- Job: closes the inner end of a robot's wheel motor, holds the rotor's encoder board and lets the motor cable out.
- Datum: the motor's end face, 88 mm across; depths run away from it.
- Motor: a centring spigot of 61.96 mm stands 2 mm proud. Six M4 screws on a 79 mm circle come through from the cover's side.
- Brake: 56 mm round, from 2 to 20 mm deep.
- Encoder: the magnet's face lies at 22 mm. The board is 22 mm round and 2 mm thick, and reads across a 2 mm gap.
- Leads: they leave the motor 30.7 mm from the axis, midway between two screws, and must pass the brake.
- Cable: 9 mm, leaving radially 15 mm deep, in a strain relief for a 14 mm hole in a 2 mm wall.
- Spray and dust, -25 to +60 °C. Liquid gasket closes the joint with the motor.
- 240 a year.

The encoder sets the depth: magnet at 22 mm, 2 mm of gap and a 2 mm board put the floor at 26. With 3 mm of floor the cover is 29 mm deep.

The bore is 62 mm, which centres on the motor's spigot and clears the brake by 3 mm. The body is 70 mm outside, so the M4 heads on their 79 mm circle just pass it. They clamp a 4 mm flange.

The leads leave the motor 30.7 mm from the axis, where they would run into the wall of a 62 mm bore. A larger round cover would run into the screws, so only a lobe grows outward, 26 mm wide and 42 mm from the axis, between two screws. Inside it a channel 22 mm wide leads to the 14 mm outlet, where the strain relief needs a wall of 2 mm. The channel's 3 mm corners leave 16 mm of flat, so the wall is 2 mm all round the outlet, and the lobe's sides are 2 mm thick too. A channel 18 mm wide with 4.5 mm corners would be flat only in its middle 9 mm, and the wall would grow to 2.8 mm at the outlet's sides.

I turn and bore it from 6061-T6 bar, so bore and joint face run true. Lobe, channel and holes follow on the mill. Black anodising protects it.

The model, in FreeCAD:

```python
"""Drive cover. The motor's end face lies at z = -124, depths run toward -z, and the lobe points to +y."""

import math
import FreeCAD as App
import Part
from FreeCAD import Vector

CLEAR = {3: 3.4, 4: 4.5, 5: 5.5, 6: 6.6, 8: 9}
LEAD_IN = 0.5
DRIVE_D = 88
DRIVE_SCREW_PCD = 79
CAN_END = -124
COVER_D, COVER_BORE, COVER_FLANGE, COVER_FLOOR, COVER_END = 70, 62, 4, -150, -153
GROMMET_Z = -139
GROMMET_SEAT = 42
COVER_HOLE = 14
LOBE_W, LOBE_WALL, LOBE_FILLET, CHANNEL_W, CHANNEL_R, CHANNEL_END = 26, 2, 5.5, 22, 3, -147  # the motor's leads pass the brake in a lobe of the cover, whose wall is flat all round the outlet
LOBE_R = 3


def circle_of(pcd, count, start=0):
    return [(pcd / 2 * math.cos(a), pcd / 2 * math.sin(a)) for a in (math.radians(start + 360 * k / count) for k in range(count))]


def seat(shape, z, diameter, depth):
    """A bore with its lead-in."""
    shape = shape.cut(Part.makeCylinder(diameter / 2, depth, Vector(0, 0, z - depth)))
    return shape.cut(Part.makeCone(diameter / 2, diameter / 2 + LEAD_IN, LEAD_IN, Vector(0, 0, z - LEAD_IN)))


DRIVE_SCREWS = circle_of(DRIVE_SCREW_PCD, 6)


def cover_plan(z):
    r, w = COVER_D / 2, LOBE_W / 2
    # centre of the fillet between the round body and the lobe's side
    cx = w + LOBE_FILLET
    cy = math.sqrt((r + LOBE_FILLET) ** 2 - cx ** 2)
    centre = Vector(cx, cy, 0)
    to_axis = Vector(-cx, -cy, 0).normalize()
    middle = (to_axis + Vector(-1, 0, 0)).normalize()
    bevel = LOBE_R * (1 - math.sqrt(0.5))

    right = [
        centre + to_axis * LOBE_FILLET,
        centre + middle * LOBE_FILLET,
        Vector(w, cy, 0),
        Vector(w, GROMMET_SEAT - LOBE_R, 0),
        Vector(w - bevel, GROMMET_SEAT - bevel, 0),
        Vector(w - LOBE_R, GROMMET_SEAT, 0),
    ]
    right = [Vector(p.x, p.y, z) for p in right]
    left = [Vector(-p.x, p.y, z) for p in right]
    edges = [
        Part.Arc(right[0], right[1], right[2]),
        Part.LineSegment(right[2], right[3]),
        Part.Arc(right[3], right[4], right[5]),
        Part.LineSegment(right[5], left[5]),
        Part.Arc(left[5], left[4], left[3]),
        Part.LineSegment(left[3], left[2]),
        Part.Arc(left[2], left[1], left[0]),
        Part.Arc(left[0], Vector(0, -r, z), right[0]),
    ]
    return Part.Face(Part.Wire([edge.toShape() for edge in edges]))


def lead_channel():
    y = COVER_BORE / 2 - 2 * CHANNEL_R
    channel = Part.makeBox(CHANNEL_W, GROMMET_SEAT - LOBE_WALL - y, CAN_END - CHANNEL_END, Vector(-CHANNEL_W / 2, y, CHANNEL_END))
    upright = [e for e in channel.Edges if abs(e.Vertexes[0].Z - e.Vertexes[-1].Z) > 1]
    return channel.makeFillet(CHANNEL_R, upright)


flange = CAN_END - COVER_FLANGE
cover = cover_plan(COVER_END).extrude(Vector(0, 0, flange - COVER_END))
cover = cover.makeChamfer(1, [e for e in cover.Edges if abs(e.CenterOfMass.z - COVER_END) < 0.01])

half_section = Part.makePolygon([
    Vector(0, 0, CAN_END),
    Vector(DRIVE_D / 2 - LEAD_IN, 0, CAN_END),
    Vector(DRIVE_D / 2, 0, CAN_END - LEAD_IN),
    Vector(DRIVE_D / 2, 0, flange),
    Vector(0, 0, flange),
    Vector(0, 0, CAN_END),
])
disc = Part.Face(half_section).revolve(Vector(0, 0, 0), Vector(0, 0, 1), 360)
cover = cover.fuse(disc).removeSplitter()

cover = seat(cover, CAN_END, COVER_BORE, CAN_END - COVER_FLOOR)
cover = cover.cut(lead_channel())
for x, y in DRIVE_SCREWS:
    cover = cover.cut(Part.makeCylinder(CLEAR[4] / 2, COVER_FLANGE, Vector(x, y, flange)))
cover = cover.cut(Part.makeCylinder(COVER_HOLE / 2, LOBE_WALL + CHANNEL_R, Vector(0, GROMMET_SEAT, GROMMET_Z), Vector(0, -1, 0)))

result = cover.removeSplitter()
Part.show(result)
```
